We need the surround that joins a pool cleaner's shell to its cap and lets a water jet out at each end. Measure from the cleaner's middle, x toward the tail, z up from the pool floor.

- **Shell:** its seat is sunk 3 mm and spans x −129 to 112 and y ±78. 2.9 mm screws come up from it at (−93, ±50, 117) and (80, ±27, 113).
- **Duct:** rests at z 127, with the same screws coming down at (−72, ±16) and (72, ±14).
- **Outlet flaps:** two, on bars 3.8 mm thick and 84 mm long, dropped in from above at x −66, z 158 and x 76, z 148. Each is 76 mm wide at its bar, narrows downward and swings outward by 60°.
- **Cap:** closes over the top and holds the bars down. The pumps suck from under the surround, so it must meet the cap closely all round.

Jets push with 1.3 N. It sees full sun and chlorinated water. 200,000 a year.

Sun and pool water on a visible part point to ASA, injection moulded with 2.5 mm walls. The loads are small, so stiffness comes from the closed, sloping form.

The foot stands down in the 3 mm seat, which hides the joint. Bosses of 6.2 mm with 2.3 mm pilots take the screws from below and above.

Between the scoops, the crown follows the cap's inner face. It is cut 2.6 mm under the cap's skin and the cap is 2.5 mm thick, so a gap of only 0.1 mm is left for the pumps to draw water through.

Each end has a scoop for the jet. Its sides start 34.5 mm from the middle at z 100 and flare by 5°. At the lower hinge, z 148, that gives 34.5 + 48 × tan 5° = 38.7 mm, so the flap's 38 mm half width clears by 0.7 mm.

The flap bars lie in slots 84.6 mm long and 4.3 mm wide at the foot. At the bar's middle they are 4.5 mm wide, which leaves 0.7 mm of play across the bar for grit and water. The slots' sides and ends lean 3° and open upward. The flaps therefore drop in before the cap goes on, and the mould draws the slots without a slide.

CAD program (CadQuery, mm):

```python
"""Canopy."""

import math
import cadquery as cq

THIN = 2.5  # canopy, cap, duct
DRAFT, RIB_DRAFT = 1.0, 0.6
PLAY = 0.3  # between mouldings
THIN_COVE = 1.2
PILOT_D = 2.3
BOSS_D = 6.2
PILOT_DEPTH = 11  # under a 13 mm screw
SHELL_ROWS = [
    (-178, 72, 14, 72, 30, 70, 46, 67, 64, 62),
    (-156, 89, 20, 88, 40, 85, 58, 80, 78, 73),
    (-132, 105, 34, 103, 58, 98, 77, 90, 98, 80),
    (-110, 108, 58, 114, 80, 110, 101, 100, 122, 87),
    (-86, 108, 70, 118, 102, 123, 124, 108, 145, 92),
    (-64, 108, 73, 120, 111, 132, 136, 113, 160, 94),
    (-42, 108, 75, 122, 112, 139, 139, 120, 164, 104),
    (-18, 108, 77, 124, 107, 147, 138, 124, 167, 106),
    (7, 108, 78, 125, 97, 155, 135, 125, 167, 107),
    (24, 108, 73, 124, 97, 145, 134, 122, 166, 106),
    (42, 108, 66, 121, 97, 129, 134, 113, 164, 104),
    (62, 108, 55, 115, 84, 121, 125, 107, 159, 93),
    (84, 108, 44, 109, 64, 121, 108, 104, 144, 90),
    (110, 104, 37, 104, 50, 114, 85, 99, 118, 85),
    (140, 94, 33, 93, 43, 100, 66, 87, 90, 77),
    (160, 85, 30, 84, 40, 87, 56, 78, 76, 70),
    (178, 72, 27, 71, 37, 71, 50, 66, 66, 60),
]
SHELL_EASE = (12, 4, 20, 20)  # over what length trough, ridge, flank and rim are rounded
SEAT_DEPTH = 3  # the canopy sits this deep in the shell
CANOPY_SCREWS = [(-93, 50, 117), (80, 27, 113)]  # x, y and height of the joint, on both sides
CANOPY_LOW, CANOPY_HIGH = 96, 168
CANOPY_FOOT = [(-140, 0), (-139, 24), (-132, 53), (-116, 76), (-103, 85), (-98, 86), (-70, 86), (-10, 84), (15, 80), (55, 65), (104, 53), (124, 48), (125, 0)]
CANOPY_CROWN = [(-66, 0), (-66, 20), (-62, 40), (-50, 56), (-27, 62), (-17, 62), (-12, 62), (-4, 61), (14, 56), (44, 45), (78, 42), (96, 38), (97, 0)]
CANOPY_SEAT = [(-129, 0), (-129, 24), (-120, 51), (-104, 70), (-89, 77), (-77, 78), (-55, 78), (-10, 77), (15, 73), (55, 61), (96, 53), (111, 48), (112, 0)]
CROWN_LAND, CROWN_LAND_Z = [(-62, 42.3, 0), (-62, 44, 0), (-53, 54, 20), (-38, 60, 0), (-38, 42.3, 0)], 159  # blunts the crown's inner edge under the cap
FOOT_LAND = [(-118, 52.6, 0), (-103, 66.3, 30), (-91, 75, 0), (-118, 75, 0)]  # blunts its foot at the front corners, down in the seat
CANOPY_BACK = [(82, 152), (114, 102)]  # its rear face: x, z
SCOOP_HALF, SCOOP_FLARE, SCOOP_R, SCOOP_COVE = 34.5, 5, 18, 2  # half width at z = 100, flare of the sides, radii at the nose and under the ledge
FRONT_SCOOP = [(-121, 110), (-91, 118), (-90, 127), (-58, 127)]  # floor and ledge: x, z
REAR_SCOOP = [(140, 108), (90, 112), (89, 127), (64, 127)]
CAP_ROWS = [
    (-80, 160, 20, 160, 36, 158, 48, 152, 58, 141),
    (-60, 166, 26, 166, 47, 164, 59, 159, 69, 143),
    (-42, 169, 30, 168, 54, 166, 66, 160, 75, 140),
    (-20, 171, 32, 170, 55, 166, 69, 158, 78, 135),
    (0, 172, 32, 171, 55, 165, 73, 152, 79, 132),
    (17, 172, 30, 171, 51, 165, 67, 154, 75, 132),
    (42, 171, 24, 170, 43, 165, 56, 157, 65, 132),
    (64, 169, 20, 168, 37, 164, 48, 157, 58, 132),
    (68, 167, 19, 166, 37, 162, 48, 155, 57, 131),
    (86, 153, 16, 153, 35, 151, 46, 146, 55, 126),
]
CAP_EASE = (10, 8, 2, 6)
CAP_PLAN = [(-73, 0, 0), (-72, 38, 40), (-50, 67, 34), (-20, 67, 2), (-11, 86, 0), (82, 86, 0), (82, 0, 0)]
VISOR = [(-90, 0, 0), (-90, 90, 0), (26, 90, 0), (16, 54, 10), (-18, 49, 18), (-21, 0, 0)]  # the raised front of the cap
VISOR_H = 1.5
FRONT_HINGE, REAR_HINGE = (-66, 158), (76, 148)
SADDLE_FLARE = 3  # of the slots that their bars lie in
FLAP_BAR_D = 4
FLAP_BAR_L = 84
DUCT_Z = 127
DUCT_SCREWS = [(-72, 16), (72, 14)]


def mitres(points, closed=True):
    """For each corner, the step that moves both of its sides 1 mm to their left."""
    steps, n = [], len(points)
    for k, p in enumerate(points):
        pairs = [(points[k - 1], p)] * (closed or k > 0) + [(p, points[(k + 1) % n])] * (closed or k < n - 1)
        left = [cq.Vector(a[1] - b[1], b[0] - a[0]).normalized() for a, b in pairs]
        steps.append((left[0] + left[-1]) / (1 + left[0].dot(left[-1])))
    return steps


def anticlockwise(points):
    return points if sum(a[0] * b[1] - b[0] * a[1] for a, b in zip(points, points[1:] + points[:1])) > 0 else points[::-1]


def both_sides(half):
    """A whole outline from its half at +y."""
    return half + [(p[0], -p[1], *p[2:]) for p in half[::-1] if p[1]]


def paired(spots):
    return [(p[0], side * p[1], *p[2:]) for p in spots for side in (-1, 1)]


def flipped(points, sx=1, sy=1):
    return [(sx * p[0], sy * p[1], *p[2:]) for p in points]


def oblong(x0, x1, y0, y1, r=0):
    return [(x0, y0, r), (x1, y0, r), (x1, y1, r), (x0, y1, r)]


def outline(corners, z=0.0, inset=0.0):
    """A closed wire of lines and arcs from corners (x, y, radius), moved inward by inset."""
    corners = anticlockwise(list(corners))
    spots = [cq.Vector(c[0], c[1], z) + step * inset for c, step in zip(corners, mitres(corners))]
    bends = []
    for k, p in enumerate(spots):
        a, b = (spots[k - 1] - p).normalized(), (spots[(k + 1) % len(spots)] - p).normalized()
        half = a.getAngle(b) / 2
        if corners[k][2]:
            r = max(corners[k][2] - math.copysign(1, b.cross(a).z) * inset, 0.3)
            bends.append([p + a * (r / math.tan(half)), p + (a + b).normalized() * (r / math.sin(half) - r), p + b * (r / math.tan(half))])
        else:
            bends.append([p])
    edges = []
    for bend, following in zip(bends, bends[1:] + bends[:1]):
        edges += [cq.Edge.makeThreePointArc(*bend)] if len(bend) > 1 else []
        edges.append(cq.Edge.makeLine(bend[-1], following[0]))
    return cq.Wire.assembleEdges(edges)


def prism(corners, z0, z1, draft=DRAFT, inset=0.0):
    """The outline at z0, carried to z1, where it is smaller by its draft."""
    base = outline(corners, z0, inset)
    if draft:
        end = outline(corners, z1, inset + abs(z1 - z0) * slope(draft))
        return cq.Workplane(obj=cq.Solid.makeLoft([base, end], True))
    return cq.Workplane(obj=cq.Solid.extrudeLinear(base, [], cq.Vector(0, 0, z1 - z0)))


def post(x, y, d, z0, z1, draft=DRAFT):
    """A round boss or core pin of diameter d at z0, narrowing toward z1."""
    high = abs(z1 - z0)
    return cq.Workplane(obj=cq.Solid.makeCone(d / 2, d / 2 - high * slope(draft), high, cq.Vector(x, y, z0), cq.Vector(0, 0, z1 - z0)))


def block(x0, x1, y0, y1, z0, z1):
    return cq.Workplane(origin=(min(x0, x1), min(y0, y1), min(z0, z1))).box(abs(x1 - x0), abs(y1 - y0), abs(z1 - z0), centered=False)


def across(corners, y0, y1, draft=0.0, inset=0.0):
    """A side profile (x, z, radius) carried from y0 to y1."""
    return prism([(*c, 0)[:3] for c in corners], -y0, -y1, draft, inset).rotate((0, 0, 0), (1, 0, 0), 90)


def turned(profile):
    """A solid of revolution about z from its half section (r, z)."""
    return cq.Workplane("XZ").polyline(profile).close().revolve(360, (0, 0, 0), (0, 1, 0))


def pilot(x, y, z0, z1, d=PILOT_D):
    """A cored hole of mean diameter d, entered at z0, with its lead-in: as a rule, for a screw that cuts its own thread."""
    way, taper = math.copysign(1, z1 - z0), abs(z1 - z0) / 2 * slope(RIB_DRAFT)
    mouth = d / 2 + taper
    return turned([(0, z0 - way), (mouth + 0.4, z0 - way), (mouth + 0.4, z0), (mouth, z0 + way * 0.4), (d / 2 - taper, z1), (0, z1)]).translate((x, y, 0))


def slope(angle):
    return math.tan(math.radians(angle))


def spline(guide):
    """The even cubic B-spline that has these control points."""
    spans = len(guide) - 3
    knots = [0] * 3 + list(range(spans + 1)) + [spans] * 3

    def at(u):
        first = min(u, spans - 1)
        near = guide[first : first + 4]
        for level in (1, 2, 3):
            for j in range(3, level - 1, -1):
                low, high = knots[first + j], knots[first + j + 4 - level]
                t = (u - low) / (high - low)
                near[j] = near[j - 1] * (1 - t) + near[j] * t
        return near[3]

    return cq.Edge.makeSpline(
        [at(u) for u in range(spans + 1)],
        tangents=[(guide[1] - guide[0]) * 3, (guide[-1] - guide[-2]) * 3],
        parameters=[float(u) for u in range(spans + 1)],
        scale=False,
    )


def ring(guide, z, inset=0.0):
    """A smooth closed curve along its guide points; inset is one size, or one for each point."""
    insets = inset if isinstance(inset, list) else [inset] * len(guide)
    turn = 1 if anticlockwise(guide) is guide else -1
    points = [cq.Vector(*p, z) + step * (turn * d) for p, step, d in zip(guide, mitres(guide), insets)]
    middle, halves = len(points) // 2, []
    for run in (points[-1:] + points[: middle + 2], points[middle - 1 :] + points[:2]):
        ends = [[(a + b * 4 + c) / 6, (b * 2 + c) / 3] for a, b, c in (run[:3], run[:-4:-1])]
        halves.append(spline(ends[0] + run[2:-2] + ends[1][::-1]))
    return cq.Wire.assembleEdges(halves)


def sleeve(guide, z0, z1, draft=DRAFT, inset=0.0):
    """As prism, for a smooth outline."""
    ends = [ring(guide, z0, inset), ring(guide, z1, inset + abs(z1 - z0) * slope(draft))]
    return cq.Workplane(obj=cq.Solid.makeLoft(ends, True))


def bowl(levels, depth=0.0):
    """A solid through smooth outlines (z, guide points), or its room at a depth under its sides."""
    wires = []
    for k, (z, guide) in enumerate(levels):
        (z0, low), (z1, high) = levels[max(k - 1, 0)], levels[min(k + 1, len(levels) - 1)]
        flare = [(cq.Vector(*b) - cq.Vector(*a)).dot(step.normalized()) / (z1 - z0) for a, b, step in zip(low, high, mitres(guide))]
        wires.append(ring(guide, z, [depth * math.hypot(1, f) for f in flare]))
    return cq.Workplane(obj=cq.Solid.makeLoft(wires, True))


def station(rows, x):
    """The row at x, on curves through the given rows that never overshoot them."""
    k = min(max(sum(r[0] <= x for r in rows) - 1, 0), len(rows) - 2)
    rate = lambda i: [(b - a) / (rows[i + 1][0] - rows[i][0]) for a, b in zip(rows[i], rows[i + 1])]
    lean = lambda i: [2 * p * q / (p + q) if p * q > 0 else 0 for p, q in zip(rate(max(i - 1, 0)), rate(min(i, len(rows) - 2)))]
    h = rows[k + 1][0] - rows[k][0]
    t = (x - rows[k][0]) / h
    return [(1 + 2 * t) * (1 - t) ** 2 * a + t * (1 - t) ** 2 * h * p + t * t * (3 - 2 * t) * b + t * t * (t - 1) * h * q for a, b, p, q in zip(rows[k], rows[k + 1], lean(k), lean(k + 1))]


def eased(corners, lengths):
    """A smooth curve along an open polygon, rounded over the given length at each inner corner."""
    points = [corners[0]]
    for before, p, after, length in zip(corners, corners[1:], corners[2:], lengths):
        points += [p + (before - p) * (length / math.hypot(3 * length, (before - p).Length)), p, p + (after - p) * (length / math.hypot(3 * length, (after - p).Length))]
    return spline(points + corners[-1:])


def mound(rows, ease, depth, step, blend, base):
    """The solid under the skin that the rows give, or under a skin at a depth below it."""

    def corners(x):
        row = [sum(column) / 5 for column in zip(*(station(rows, x + k * blend / 2) for k in range(-2, 3)))]
        half = [(row[k], row[k + 1]) for k in range(2, len(row), 2)]
        run = (cq.Vector(*half[-1]) - cq.Vector(*half[-2])).normalized() * 16
        half.append((half[-1][0] + run.x, half[-1][1] + run.y))
        return [(y, z) for y, z in half[::-1]] + [(0, row[1])] + [(-y, z) for y, z in half]

    wires, count = [], round((rows[-1][0] - rows[0][0]) / step)
    for k in range(count + 1):
        x = rows[0][0] + k * (rows[-1][0] - rows[0][0]) / count
        here, points = corners(x), []
        for p, q, down in zip(here, corners(x + 1), mitres(here, closed=False)):
            sink = down * (depth * math.hypot(1, (cq.Vector(*q) - cq.Vector(*p)).dot(down.normalized())))
            points.append(cq.Vector(x, p[0] + sink.x, p[1] + sink.y))
        feet = [cq.Vector(x, p.y, base) for p in (points[-1], points[0])]
        wires.append(
            cq.Wire.assembleEdges(
                [eased(points, [*ease[::-1], 30, *ease]), cq.Edge.makeLine(points[-1], feet[0]), cq.Edge.makeLine(*feet), cq.Edge.makeLine(feet[1], points[0])]
            )
        )
    return cq.Workplane(obj=cq.Solid.makeLoft(wires))


def deck():
    """All that lies under the upper shell's skin."""
    return mound(SHELL_ROWS, SHELL_EASE, 0, 8, 8, 30)


def dome(depth=0.0):
    """The same for the cap, or under a skin at that depth."""
    return mound(CAP_ROWS, CAP_EASE, depth, 3, 1.5, 95)


def sharp_edges(part, least=40):
    """The edges of a room that leave a sharp inside corner where it is cut out."""
    corners = []
    for solid in part.solids().vals():
        for edge in solid.Edges():
            faces = edge.ancestors(solid, "Face").Faces()
            if len(faces) != 2:
                continue
            middle = edge.positionAt(0.5)
            a, b = (face.normalAt(middle).normalized() for face in faces)
            # just off one face and under the other: outside the solid only if the edge stands out
            if math.degrees(a.getAngle(b)) > least and not solid.isInside(middle + (a - b).normalized() * 0.05):
                corners.append(edge)
    return corners


def between(low, high):
    """Picks the edges whose middle lies between two heights."""
    return lambda edge: low - 0.01 < edge.positionAt(0.5).z < high + 0.01


def cap_body(depth=0.0):
    """All that lies under the cap's skin, or under a skin at that depth."""
    body = dome(depth)
    return body.union(body.translate((0, 0, VISOR_H)).intersect(prism(both_sides(VISOR), 120, 180, 0, depth)))


def scoop(floor, depth, beyond, lean=0.0):
    """An outlet's recess in the canopy, grown by a depth; it runs on inward by beyond, to an end that may lean."""
    way = math.copysign(1, floor[0][0])
    nose, end = floor[0][0] + way * depth, floor[-1][0] - way * beyond
    plan = [(nose, -SCOOP_HALF - depth, SCOOP_R + depth), (nose, SCOOP_HALF + depth, SCOOP_R + depth), (end - way * 20, SCOOP_HALF + depth, 0), (end - way * 20, -SCOOP_HALF - depth, 0)]
    (x0, z0), foot, edge = floor[0], *((x - way * depth, z - depth) for x, z in floor[1:3])
    lip = (2 * x0 - foot[0], 2 * (z0 - depth) - foot[1])
    profile = [lip, (*foot, SCOOP_COVE + depth), (*edge, THIN_COVE + THIN - depth), (end, edge[1]), (end - way * (175 - edge[1]) * slope(lean), 175), (lip[0], 175)]
    recess = prism(plan, 100, 180, -SCOOP_FLARE).intersect(across(profile, -60, 60))
    low = between(0, floor[-1][1])
    edges = [e for e in sharp_edges(recess) if low(e) and way * (e.positionAt(0.5).x - end) > 1]
    return recess.newObject(edges).fillet(THIN_COVE + depth)


def canopy_body(depth=0.0, beyond=4.0, lean=0.0):
    """The canopy as a full solid, or its room at a depth."""
    (x0, z0), (x1, z1) = CANOPY_BACK
    back = [(2 * x0 - x1, 2 * z0 - z1), (2 * x1 - x0, 2 * z1 - z0), (200, 2 * z1 - z0), (200, 2 * z0 - z1)]
    return (
        bowl([(CANOPY_LOW, both_sides(CANOPY_FOOT)), (CANOPY_HIGH, both_sides(CANOPY_CROWN))], depth)
        .cut(across(back, -90, 90, 0, -depth))
        .cut(scoop(FRONT_SCOOP, depth, beyond, lean))
        .cut(scoop(REAR_SCOOP, depth, beyond, lean))
    )


def over_canopy():
    """What the cap and its cheeks take off the canopy's crown, which meets them all round: the pumps suck from under it."""
    plan = [(x + 3.5 * (x > 0), y, r) for x, y, r in CAP_PLAN]
    return prism(both_sides(plan), 135, 180, 0, -PLAY).cut(cap_body(THIN + 0.1))


def saddle(hinge):
    """A slot that an outlet flap's bar drops into; its sides and ends open upward."""
    (x, z), half, end, flare = hinge, FLAP_BAR_D / 2 + PLAY / 2, FLAP_BAR_L / 2 + PLAY, 16 * slope(SADDLE_FLARE)
    slot = across([(x - half, z - half, half - 0.1), (x + half, z - half, half - 0.1), (x + half + flare, z + 14), (x - half - flare, z + 14)], -end - 2, end + 2)
    return slot.intersect(prism(oblong(x - 9, x + 9, -end, end), z - half - 0.1, z + 15, -SADDLE_FLARE))


room = canopy_body(THIN, -PLAY, RIB_DRAFT)
room = room.newObject(list(filter(between(CANOPY_LOW + 1, CANOPY_HIGH - 10), sharp_edges(room)))).fillet(THIN_COVE)
for x, y, z in paired(CANOPY_SCREWS):
    room = room.cut(post(x, y, BOSS_D, z, z + 24, -RIB_DRAFT).intersect(block(-200, 200, -90, 90, 90, 140 if x < 0 else DUCT_Z - 1)))
for x, y in paired(DUCT_SCREWS):
    room = room.cut(post(x, y, BOSS_D, DUCT_Z - PILOT_DEPTH - 2, DUCT_Z - 1, -RIB_DRAFT))

canopy = (
    canopy_body()
    .intersect(sleeve(both_sides(CANOPY_SEAT), 90, 170, RIB_DRAFT, -0.05))
    .cut(room.union(block(-150, 150, -100, 100, 90, CANOPY_LOW + 1)))
    .cut(over_canopy())
)
for side in (1, -1):
    canopy = canopy.cut(prism(flipped(CROWN_LAND, 1, side), CROWN_LAND_Z, CANOPY_HIGH))
for side in (1, -1):
    canopy = canopy.cut(prism(flipped(FOOT_LAND, 1, side), 104, 118, -DRAFT))
canopy = canopy.cut(deck().translate((0, 0, 0.1 - SEAT_DEPTH)))
canopy = canopy.cut(saddle(FRONT_HINGE)).cut(saddle(REAR_HINGE))
for x, y, z in paired(CANOPY_SCREWS):
    canopy = canopy.cut(pilot(x, y, z, z + PILOT_DEPTH))
for x, y in paired(DUCT_SCREWS):
    canopy = canopy.cut(pilot(x, y, DUCT_Z, DUCT_Z - PILOT_DEPTH - 0.5))

result = canopy
```
